A steering servo needs an upper housing that closes its gear room, carries the upper ends of three axes and bolts the servo to a car. Heights are from the joint face below, x from the middle of the 40 x 20 mm body.

1. x -10: ball bearing 6 x 13 x 3.5 mm, lower face at 9.35. It takes up to 550 N with a 25 mm arm. The 6 mm shaft passes out above it, sealed by a 6 x 1 mm O-ring; the arm sits from 15.1 up.
2. x 1.25: bush 4.5 mm outside, 2.6 long, lower face at 9.15.
3. x 10.25: bush 4 mm outside, 2.4 long, with a 5 x 0.4 mm flange; nothing may hang below 9.35, as a wheel passes at 9.0.
4. Chassis: four 4 mm screws, 48 x 10 mm pattern, mounting face at 2.8.
5. Four M1.6 cap screws at ±18.4, ±8.4 hold it down over an eight-sided lip, 37.96 x 17.96 mm with its corners cut off by 5.2 mm at 45 degrees to clear the screws and the eight edges left rounded to a radius of 4.48 mm, 1.4 mm high, with a 0.5 mm sealing ring.
6. Wet, muddy use; 3,000 a year.

Three seats must line up with those in the housing below, so this case is milled from 6061-T6 with all of them cut in one holding from the open side.

The ceiling lies at 9.35 mm. The flanged bush is sunk flush in a 5.2 mm recess, clear of the passing wheel. Over both bushes 0.75 mm of roof remains, thanks to a plateau 0.5 mm high.

A stepped boss, 14.7 and 12 mm across, gives the height for the bearing's seat and, above it, the O-ring's gland of 7.7 x 1.2 mm. The gland's mouth opens at 20 degrees to 8.06 mm, just wider than the free ring's 8 mm, so the ring goes in without being cut.

The tabs are 2.5 mm thick and span 55 mm, with 4.3 mm holes slotted out to the ends. The corners are cut away down to the tabs' top for the cap screws' heads. One end slopes at 45 degrees; the ceiling is lower there, which keeps about 1 mm of metal under the slope.

CAD program (CadQuery, mm):

```python
"""Top case, with its origin in the joint face. Constants ending in _Z count from the servo's base, 25 mm below that face."""

import math
import cadquery as cq

LENGTH, WIDTH, CORNER_R = 40, 20, 1
COVER_H, MIDDLE_H, TOP_H = 4.4, 20.6, 12
SEAM_Z = COVER_H + MIDDLE_H
OUTPUT_X = -10
SCREW_X, SCREW_Y, RELIEF_R, RELIEF_BLEND_R = 18.4, 8.4, 2, 0.5  # case screws, and the corner reliefs for their heads
TAB_SPAN, TAB_W, TAB_LIFT, TAB_T, TAB_R, TAB_BLEND_R = 55, 19.2, 2.8, 2.5, 2, 3.5
MOUNT_X, MOUNT_Y, MOUNT_D, MOUNT_SLOT = 48, 10, 4.3, 2.4  # standard servo mounting pattern, 48 x 10
PLATEAU_H, PLATEAU_W, PLATEAU_CORNER_X, PLATEAU_END_X = 0.5, 17.6, 13.1, 14.7
BOSS_STEPS = ((14.7, 1), (12, 1.2))  # diameter, height
SLOPE = 3.5  # the motor end falls at 45 degrees
RIM_CHAMFER, STEP_CHAMFER = 0.3, 0.2
WALL, ROOM_CORNER, ROOM_R = 1, 5.2, 4.5  # eight-sided room that clears the screws
REBATE_W = 0.65
REBATE_H = 0.4
SHAFT_HOLE_D, GLAND_D, GLAND_H = 6.2, 7.7, 1.2  # room for the shaft's O-ring
GLAND_LEAD_IN, GLAND_LEAD_IN_ANGLE, GLAND_EDGE_R = 0.5, 20, 0.1  # lead-in after ISO 3601-2: wider than the free ring, with both edges rounded
GLAND_MOUTH_D = GLAND_D + 2 * GLAND_LEAD_IN * math.tan(math.radians(GLAND_LEAD_IN_ANGLE))
LEAD_IN, LEAD_IN_ANGLE = 0.3, 30  # on the bearing's and bushes' seats
TAPER = LEAD_IN * math.tan(math.radians(LEAD_IN_ANGLE))
M16_CLEAR = 1.8
PINION_1_MODULE, PINION_1_TEETH, WHEEL_2_TEETH = 0.3, 15, 45
PINION_3_MODULE, PINION_3_TEETH, OUTPUT_GEAR_TEETH = 0.5, 12, 33
CENTRE_X = OUTPUT_X + PINION_3_MODULE * (PINION_3_TEETH + OUTPUT_GEAR_TEETH) / 2
MOTOR_X = CENTRE_X + PINION_1_MODULE * (PINION_1_TEETH + WHEEL_2_TEETH) / 2
PINION_1_L = 3.4
PINION_3_L = 9.4
FACE_GAP = 0.05
END_PLAY = 0.25
BUSH_D, BUSH_L, BUSH_PROUD = 4.5, 2.6, 0.2
SECOND_BUSH_D = 4
SECOND_BUSH_L = 2.4
FLANGE_T = 0.4
FLANGE_ROOM_D = 5.2
DECK_Z = 20.9
GEAR_1_Z = DECK_Z + BUSH_PROUD + FACE_GAP
GEAR_3_Z = GEAR_1_Z + PINION_1_L + FACE_GAP
TRAIN_TOP_Z = GEAR_3_Z + PINION_3_L
UPPER_BUSH_Z = TRAIN_TOP_Z + END_PLAY - 2 * FACE_GAP
CEILING_Z = UPPER_BUSH_Z + BUSH_PROUD
LOW_CEILING_Z, HIGH_ROOM_END_X = 33, 14  # the room is lower under the slope
UPPER_BEARING = (6, 13, 3.5)
UPPER_BEARING_Z = CEILING_Z
BEARING_SEAT_D = 12.99  # N7: the outer rings are pressed in
SHOULDER_D, SHOULDER_H = 11, 0.1  # the seats' shoulders touch the outer rings only
GLAND_Z = UPPER_BEARING_Z + UPPER_BEARING[2] + SHOULDER_H
CASE_SCREWS = [(sx * SCREW_X, sy * SCREW_Y) for sx in (-1, 1) for sy in (-1, 1)]


def rounded_block(length, width, r, height):
    return cq.Workplane("XY").rect(length, width).extrude(height).edges("|Z").fillet(r)


def room_corners(grow=0.0, end_x=None):
    """The eight-sided inside of the case, grown all round, and cut short at the motor end."""
    x, y = LENGTH / 2 - WALL + grow, WIDTH / 2 - WALL + grow
    corner = ROOM_CORNER + grow * (2 - math.sqrt(2))
    half = [(-x, corner - y), (corner - x, -y)] + ([(x - corner, -y), (x, corner - y)] if end_x is None else [(end_x, -y)])
    return half + [(px, -py) for px, py in reversed(half)]


def room(height, grow=0.0, end_x=None):
    return cq.Workplane("XY").polyline(room_corners(grow, end_x)).close().extrude(height).edges("|Z").fillet(ROOM_R + grow)


def relieved_body():
    """The body with its corners cut away round the screw heads."""
    reliefs = (
        cq.Workplane("XY")
        .pushPoints([(x + math.copysign(RELIEF_R, x), y + math.copysign(RELIEF_R, y)) for x, y in CASE_SCREWS])
        .rect(4 * RELIEF_R, 4 * RELIEF_R)
        .extrude(TOP_H)
        .edges("|Z")
        .fillet(RELIEF_R)
    )
    return (
        cq.Workplane("XY")
        .rect(LENGTH, WIDTH)
        .extrude(TOP_H)
        .cut(reliefs)
        .edges("|Z")
        .edges("<X or >X or <Y or >Y")
        .fillet(RELIEF_BLEND_R)
    )


def flange():
    """The body with both mounting tabs."""
    return (
        rounded_block(LENGTH, WIDTH, CORNER_R, TAB_T)
        .union(rounded_block(TAB_SPAN, TAB_W, TAB_R, TAB_T))
        .edges("|Z")
        .filter(lambda e: abs(abs(e.Center().y) - TAB_W / 2) < 1e-4 and abs(e.Center().x) < LENGTH / 2)
        .fillet(TAB_BLEND_R)
        .translate((0, 0, TAB_LIFT))
    )


def plateau():
    r = PLATEAU_W / 2
    return (
        cq.Workplane("XY", origin=(0, 0, TOP_H))
        .moveTo(OUTPUT_X, -r)
        .lineTo(PLATEAU_CORNER_X, -r)
        .threePointArc((PLATEAU_END_X, 0), (PLATEAU_CORNER_X, r))
        .lineTo(OUTPUT_X, r)
        .threePointArc((OUTPUT_X - r, 0), (OUTPUT_X, -r))
        .close()
        .extrude(PLATEAU_H)
        .faces(">Z")
        .edges()
        .chamfer(STEP_CHAMFER)
    )


def bore_with_lead_in(d, depth):
    """What is cut away for a seat that goes up from the origin."""
    return (
        cq.Workplane("XZ")
        .polyline([(0, 0), (d / 2 + TAPER, 0), (d / 2, LEAD_IN), (d / 2, depth), (0, depth)])
        .close()
        .revolve(360, (0, 0, 0), (0, 1, 0))
    )


def seal_gland():
    """What is cut away for the shaft's O-ring, up from its mouth at the origin, with the relief over the bearing's inner ring below."""
    relief, bore = SHOULDER_D / 2, GLAND_D / 2
    return (
        cq.Workplane("XZ")
        .polyline([(0, -SHOULDER_H), (relief, -SHOULDER_H), (relief, 0), (GLAND_MOUTH_D / 2, 0), (bore, GLAND_LEAD_IN), (bore, GLAND_H), (0, GLAND_H)])
        .close()
        .revolve(360, (0, 0, 0), (0, 1, 0))
        .edges("%CIRCLE")
        .filter(lambda e: e.radius() < relief - 1e-4 and e.Center().z < GLAND_H - 1e-4)
        .fillet(GLAND_EDGE_R)
    )


tab_top, ceiling, gland = TAB_LIFT + TAB_T, CEILING_Z - SEAM_Z, seal_gland()
bearing_seat, bush_seat, second_seat = (bore_with_lead_in(*size) for size in ((BEARING_SEAT_D, UPPER_BEARING[2]), (BUSH_D, BUSH_L - BUSH_PROUD), (SECOND_BUSH_D, SECOND_BUSH_L - FLANGE_T)))

above_slope = (
    cq.Workplane("XZ")
    .polyline([(LENGTH / 2 + SLOPE, TOP_H - 2 * SLOPE), (LENGTH / 2 + SLOPE, TOP_H + SLOPE), (LENGTH / 2 - 2 * SLOPE, TOP_H + SLOPE)])
    .close()
    .extrude(WIDTH, both=True)
)
case = (
    relieved_body()
    .cut(above_slope)
    .edges()
    .filter(lambda e: e.BoundingBox().zmin > TOP_H / 2)
    .chamfer(RIM_CHAMFER)
    .union(rounded_block(LENGTH, WIDTH, CORNER_R, tab_top))
    .union(flange())
)

# Plateau and the two steps of the output boss
case = case.union(plateau())
z = TOP_H + PLATEAU_H
for d, h in BOSS_STEPS:
    step = cq.Workplane("XY", origin=(OUTPUT_X, 0, z)).circle(d / 2).extrude(h).faces(">Z").edges().chamfer(STEP_CHAMFER)
    case = case.union(step)
    z += h

# Slotted mounting holes and screw holes
case = (
    case.cut(cq.Workplane("XY").rarray(MOUNT_X, MOUNT_Y, 2, 2).circle(MOUNT_D / 2).extrude(tab_top))
    .cut(cq.Workplane("XY").rarray(TAB_SPAN, MOUNT_Y, 2, 2).rect(TAB_SPAN - MOUNT_X, MOUNT_SLOT).extrude(tab_top))
    .cut(cq.Workplane("XY").pushPoints(CASE_SCREWS).circle(M16_CLEAR / 2).extrude(tab_top))
)

# Gear room and the seal's rebate
case = (
    case.cut(room(LOW_CEILING_Z - SEAM_Z))
    .cut(room(ceiling, end_x=HIGH_ROOM_END_X))
    .cut(room(REBATE_H, grow=REBATE_W))
)

# Bearing seat, O-ring gland with its lead-in, and bush seats
case = (
    case.cut(bearing_seat.translate((OUTPUT_X, 0, ceiling)))
    .cut(cq.Workplane("XY", origin=(OUTPUT_X, 0, ceiling)).circle(SHAFT_HOLE_D / 2).extrude(TOP_H))
    .cut(gland.translate((OUTPUT_X, 0, GLAND_Z - SEAM_Z)))
    .cut(bush_seat.translate((CENTRE_X, 0, ceiling)))
    .cut(cq.Workplane("XY", origin=(MOTOR_X, 0, ceiling)).circle(FLANGE_ROOM_D / 2).extrude(FLANGE_T))
    .cut(second_seat.translate((MOTOR_X, 0, ceiling + FLANGE_T)))
)

result = case
```
